Behind each rubber suction pad of a glass lifter sits a stiff plate. It backs the rubber, carries the fittings and lets the air out.

Datum: centre of the plate's glass side; x runs along the lifter's arm.
- The rubber is moulded round the plate's edge and underside, up to 9 mm high, and seals on a circle of 280 mm.
- The fittings seat on one flat face 16 mm up, within a circle of 175 mm.
- M8 screws at (±20, ±64) enter by 9 mm, M8 posts at (±50, 0) by 10 mm.
- A G1/8 air fitting at (50, 50), thread 6 mm long, connects to the glass side.
- Suction reaches -72 kPa; the pull on the fittings reaches 2.0 kN.
- No other path for air is allowed.
- Keep it light: four hang on every lifter. 800 a year.

Only the middle has to be thick, because all threads lie there. The plate is a 175 mm boss, 16 mm high, on a 240 mm rim of 5 mm that disappears in the rubber. The boss stands 7 mm out of the rubber, so the fittings clamp on metal.

At -72 kPa the air on the rim and on the rubber beyond it bends the rim's root by about 140 N mm per mm of edge, or 34 MPa, even without support from the glass. Aluminium 6061-T6 takes that easily and weighs 1.3 kg; steel would weigh 3.8 kg.

The six M8 holes are blind: drilled 14 mm deep with a flat bottom, they leave 2 mm of metal, so no screw can leak. Their 11.5 mm of thread takes the 10 mm posts. Only the G1/8 port goes right through.

A slice of bar is turned on both sides, then drilled and tapped.

CAD program (CadQuery, mm):

```python
"""Pad plate."""

import cadquery as cq

M8 = (8, 1.25, 6.8)
G1_8 = (9.73, 0.907, 8.8)
CHAMFER = 1
PLATE_D = 240
PLATE_RIM = 5
PLATE_BOSS_D = 175
PLATE_T = 16
PAD_PORT = (50, 50)
PAD_PORT_TAPPED = 9
PAD_SCREW = (20, 64)
PAD_TAPPED = 11.5
PAD_DRILLED = 14
POST_AT = 50

PAD_THREADS = [(x * PAD_SCREW[0], y * PAD_SCREW[1]) for x, y in ((-1, -1), (1, -1), (1, 1), (-1, 1))] + [(-POST_AT, 0), (POST_AT, 0)]


def pad_plate_blank():
    return (
        cq.Workplane("XY")
        .circle(PLATE_D / 2)
        .extrude(PLATE_RIM)
        .faces(">Z")
        .workplane(origin=(0, 0, 0))
        .circle(PLATE_BOSS_D / 2)
        .extrude(PLATE_T - PLATE_RIM)
        .faces(">Z")
        .edges()
        .chamfer(CHAMFER)
    )


result = (
    pad_plate_blank()
    .faces(">Z")
    .workplane(origin=(0, 0, 0))
    .pushPoints(PAD_THREADS)
    .cboreHole(M8[2], M8[0], PAD_TAPPED, PAD_DRILLED)
    .faces(">Z")
    .workplane(origin=(0, 0, 0))
    .pushPoints([PAD_PORT])
    .cboreHole(G1_8[2], G1_8[0], PAD_PORT_TAPPED)
)
```
